A pool cleaner's scrubbing brush is a row of soft rings on a driven shaft. This part joins the two.

- Shaft: 10 mm hexagon bar, passing right through.
- Rings: 19, each 13.8 mm long, closed up face to face. Each has a 31 mm bore with six equally spaced slots, 2.8 mm wide and reaching 34.4 mm across. Both slot sizes shrink by 0.3 mm toward the ring's far face.
- A disc on the shaft closes each end of the row, flush with this part's ends.
- Torque: up to 2.4 N m if the brush jams, possibly on a single ring.
- Always wet with chlorinated water.
- The rings slide on from one end.

We need 60,000 a year.

Nothing changes along the length, so this is an extruded polypropylene profile sawn to 262.2 mm, the length of 19 rings. A moulding this long would need draft, and the rings would then fit differently at each end.

The section is a tube with a hexagonal bore 10.2 mm across flats, which slides over the shaft with 0.2 mm of play. Six ribs, 2.4 mm thick, reach 34 mm across and enter the rings' slots, with clearance left even at the narrow end. The ribs stand on the hexagon's corners. Between them the tube's wall is 2.3 mm, close to the ribs' thickness, so the profile cools evenly.

If one ring jams, 2.4 N m puts about 25 N on each rib near its tip. Over 13.8 mm of length the rib's root sees about 15 MPa, which polypropylene takes for a short jam. Its ends need no features, because the discs close them.

The model, in CadQuery:

```python
"""Brush core. ."""

import math
import cadquery as cq

BRUSH_LENGTH = 262.2
BRUSH_CORE_D = 34
BRUSH_HEX = 10
CORE_PLAY = 0.2


def core_section():
    """The brush core's six ribs round a hexagonal tube."""
    points = []
    for k in range(6):
        c, s = math.cos(math.radians(60 * k)), math.sin(math.radians(60 * k))
        for x, y in ((7.9, -1.2), (BRUSH_CORE_D / 2, -1.2), (BRUSH_CORE_D / 2, 1.2), (7.9, 1.2)):
            points.append((x * c - y * s, x * s + y * c))
    return points


bore = (
    cq.Workplane("XY")
    .polygon(6, 2 * (BRUSH_HEX + CORE_PLAY) / math.sqrt(3))
    .extrude(BRUSH_LENGTH, both=True)
)

core = (
    cq.Workplane("XY")
    .polyline(core_section())
    .close()
    .extrude(BRUSH_LENGTH / 2, both=True)
    .cut(bore)
)

result = core
```
